Two hydraulic cylinders give a press its fast stroke. Each needs an end piece that closes the barrel's lower end, guides the rod and keeps oil in and dirt out. 600 a year.

All positions are from the barrel's end face:
- Bore 50 mm; the end is about 90 mm square, with M8 threads at ±33 mm both ways, 18 mm deep.
- A recess for a face O-ring, 64 mm outside and 2.3 mm deep, is in the barrel.
- Chromed rod, 28 mm, sliding 200 mm at 140 mm/s.
- An 8 mm oil port opens into the bore 16 mm inside and must stay open.
- The piston comes down to 18 mm inside and must not touch in normal work.
- Outside, a moving plate comes up to 50 mm from the barrel's end.
- Oil at 137 bar, mineral, under 50 °C.

Ductile iron runs well against chrome in oil, so the rod can slide in the gland itself with no separate bush. The piece is turned from bar, then milled square and drilled.

The flange is 90 mm square and 20 mm thick, which leaves 30 mm to the moving plate. A spigot 10 mm long centres it in the bore. Above that it narrows to a 40 mm nose, so oil from the port has a 5 mm gap all round. The nose ends 16 mm inside, 2 mm short of the piston, and lengthens the guide.

A groove takes a 28 x 36 x 5 U-cup, and a counterbore at the outer end a wiper of the same size.

Pressure out to the 64 mm recess, less the rod, pushes with 35.6 kN, or 8.9 kN a screw. Four M8 screws of class 12.9 carry that. Their heads sink 9 mm, with 11 mm of iron left under them.

The model, in OpenSCAD:

```openscad
// Fast gland. z runs up from its outer face; the barrel's end face lies at z = 20.

$fn = 96;

eps = 0.01;
PLAY = 0.06;
CLEAR_8 = 9;  // ISO 273
U_CUP = [36, 5];  // for the rod: outside, height
WIPER = [36, 5];

FRAME_Z = 120;
FRAME_H = 860;
FRAME_TOP = FRAME_Z + FRAME_H;
TABLE_T = 10;
TABLE_TOP = FRAME_TOP + TABLE_T;
PLATEN_T = 90;
FIXED_Z = TABLE_TOP - PLATEN_T;
LOWER_Z = 345;
LOWER_TOP = LOWER_Z + PLATEN_T;
CLAMP_RANGE = [-52, 150];
FAST_BORE = 50;
FAST_ROD = 28;
FAST_L = 265;
FAST_SQUARE = 90;
FAST_GLAND_T = 20;
FAST_HOLES = corners(33, 33);
FAST_OVERRUN = 2;
FAST_GLAND_Z = FIXED_Z - FAST_L - FAST_GLAND_T;
FAST_PISTON = 270;
FAST_CUP = 9;

wiper = WIPER[0];
seat = WIPER[1];
t = FAST_GLAND_T;
top = LOWER_TOP + FAST_PISTON + CLAMP_RANGE[0] - FAST_OVERRUN - FAST_GLAND_Z;

function corners(x, y) = [for (v = [-1, 1], u = [-1, 1]) [u * x, v * y, 0]];

// Corners of a groove in a profile.
function groove(d, floor, low, high) =
    [[d, low], [floor, low], [floor, high], [d, high]];

// For a rod seal that stands at z, in a profile that runs downward.
function cup_groove(rod, z) =
    groove(rod, U_CUP[0], z + U_CUP[1] + 0.5, z - 0.5);

// Revolves corners (diameter, z).
module turn(profile) {
    rotate_extrude()
        polygon([for (p = profile) [p[0] / 2, p[1]]]);
}

// A square plate; r rounds its upright edges.
module block(side, height, r) {
    linear_extrude(height)
        offset(r = r)
            square(side - 2 * r, center = true);
}

// Holes of steps (diameter, depth) from their mouths.
module drill(places, steps) {
    for (p = places, s = steps)
        translate(p - [0, 0, eps])
            cylinder(d = s[0], h = s[1] + eps);
}

difference() {
    union() {
        block(FAST_SQUARE, t, 12);
        turn([
            [0, t - eps],
            [FAST_BORE - PLAY, t - eps],
            [FAST_BORE - PLAY, t + 9],
            [FAST_BORE - 2, t + 10],
            [40, t + 10],
            [40, top],
            [0, top]
        ]);
    }
    turn(concat(
        [[0, top + eps], [FAST_ROD + 2, top + eps], [FAST_ROD + 2, top], [FAST_ROD, top - 1]],
        cup_groove(FAST_ROD, FAST_CUP),
        [[FAST_ROD, seat], [wiper, seat], [wiper, -eps], [0, -eps]]
    ));
    drill(FAST_HOLES, [[15, 9], [CLEAR_8, t + eps]]);
}
```
